An orbital shaker's platform rides on three equal cranks of 12.7 mm throw, one of them driven by a belt, and each needs a shaft: 1,800 a year. Heights run from the top of the lower bearing, 20 x 47 x 20.6 mm, which alone carries the shaft; a pulley pressed on at 25 mm diameter, with an 8 x 7 x 20 key, fills 0.1 to 26 mm, its counterweights stand opposite the throw up to 51.4 mm and stay 30 mm from the axis, and the platform's bearing, 17 x 40 x 12 mm, sits from 70 to 82 mm on the offset axis, in a plate whose underside is at 64.3 mm. At 400 rpm each upper bearing pulls outward with 204 N and, as the loaded platform tips, presses along its axis with up to about 900 N.

Bending where the shaft enters its only bearing decides the strength. It is 204 x 76 + 900 x 12.7 = 26,900 N·mm, or 34 MPa in a 20 mm journal, which C45 steel bears easily. The shaft is turned on its own axis, then on the pin's, and the seats are ground: 20.01 and 17.01 mm, for a light press fit.

A cheek 50 mm across and 10 mm thick joins the two axes. The pin's 22 mm collar reaches 23.7 mm from the main axis, so it stands wholly on the cheek. The cheek ends 2.3 mm below the platform's plate.

Journal and pin are 0.6 and 0.5 mm shorter than their bearings, so a washer under an M8 screw clamps each inner ring. The pulley seats against a 30 mm shoulder. Its keyseat, 4 mm deep, faces the throw and so fixes the counterweights' angle. The idle shafts have it too: one piece serves all three places.

The part in FreeCAD (millimetres):

```python
"""Eccentric shaft."""

import math

import FreeCAD as App
import Part
from FreeCAD import Vector

TAP_DRILL = {3: 2.5, 4: 3.3, 5: 4.2, 6: 5, 8: 6.8, 10: 8.5}
THROW = 12.7  # half the 25.4 mm orbit
SHAFT_D, SHAFT_L, CHEEK_D, CHEEK_H, PIN_SHOULDER = 25, 52, 50, 10, 8
SEAT_L, SEAT_LEAD, SHOULDER_D = 26, (0.4, 1.5), 30  # the pulley lies between this shoulder and the bearing
SHOULDER_R = 2
JOURNAL_D, JOURNAL_L, PIN_D, PIN_L, PIN_COLLAR = 20.01, 20, 17.01, 11.5, 22  # k5 seats
SHAFT_THREAD = (13, 17)
KEY_W = 8
KEY_L = 20
KEY_SEAT = 4
KEY_UP = 14
UP = Vector(0, 0, 1)
DOWN = Vector(0, 0, -1)


def blind_thread(shape, m, place, out, tapped, drilled):
    """Cut a tapped hole at place, in an end face that looks along out."""
    shape = shape.cut(Part.makeCylinder(m / 2, tapped, place, -out))
    return shape.cut(Part.makeCylinder(TAP_DRILL[m] / 2, drilled, place, -out))


def path(*corners):
    """Straight edges through (radius, height) corners."""
    return Part.makePolygon([Vector(x, 0, z) for x, z in corners]).Edges


def turned(edges):
    return Part.Face(Part.Wire(edges)).revolve(Vector(0, 0, 0), UP, 360)


a, b, cheek, top = JOURNAL_D / 2, PIN_D / 2, SHAFT_L + CHEEK_H, PIN_SHOULDER + PIN_L

# shaft and cheek, with a rounded corner where the shoulder meets the cheek
s, r = SHOULDER_D / 2, SHOULDER_R
k = r * (1 - math.sqrt(0.5))
lower = path((0, -JOURNAL_L), (a - 0.5, -JOURNAL_L), (a, 0.5 - JOURNAL_L), (a, 0),
             (SHAFT_D / 2 - SEAT_LEAD[0], 0), (SHAFT_D / 2, SEAT_LEAD[1]),
             (SHAFT_D / 2, SEAT_L), (s, SEAT_L), (s, SHAFT_L - r))
corner = Part.Arc(Vector(s, 0, SHAFT_L - r), Vector(s + k, 0, SHAFT_L - k), Vector(s + r, 0, SHAFT_L)).toShape()
upper = path((s + r, SHAFT_L), (CHEEK_D / 2, SHAFT_L), (CHEEK_D / 2, cheek), (0, cheek), (0, -JOURNAL_L))
shaft = turned(lower + [corner] + upper)

# eccentric pin
pin = turned(path((0, 0), (PIN_COLLAR / 2, 0), (PIN_COLLAR / 2, PIN_SHOULDER), (b, PIN_SHOULDER),
                  (b, top - 0.5), (b - 0.5, top), (0, top), (0, 0)))
shaft = shaft.fuse(pin.translated(Vector(THROW, 0, cheek))).removeSplitter()

for place, out in ((Vector(0, 0, -JOURNAL_L), DOWN), (Vector(THROW, 0, cheek + top), UP)):
    shaft = blind_thread(shaft, 8, place, out, *SHAFT_THREAD)

# keyway, cut from its floor out past the shaft
x, w = SHAFT_D / 2 - KEY_SEAT, KEY_W / 2
low, high = KEY_UP - KEY_L / 2 + w, KEY_UP + KEY_L / 2 - w
slot = Part.Wire([
    Part.LineSegment(Vector(x, -w, low), Vector(x, -w, high)).toShape(),
    Part.Arc(Vector(x, -w, high), Vector(x, 0, high + w), Vector(x, w, high)).toShape(),
    Part.LineSegment(Vector(x, w, high), Vector(x, w, low)).toShape(),
    Part.Arc(Vector(x, w, low), Vector(x, 0, low - w), Vector(x, -w, low)).toShape(),
])
shaft = shaft.cut(Part.Face(slot).extrude(Vector(KEY_SEAT + 1, 0, 0)))

result = shaft
Part.show(result)
```
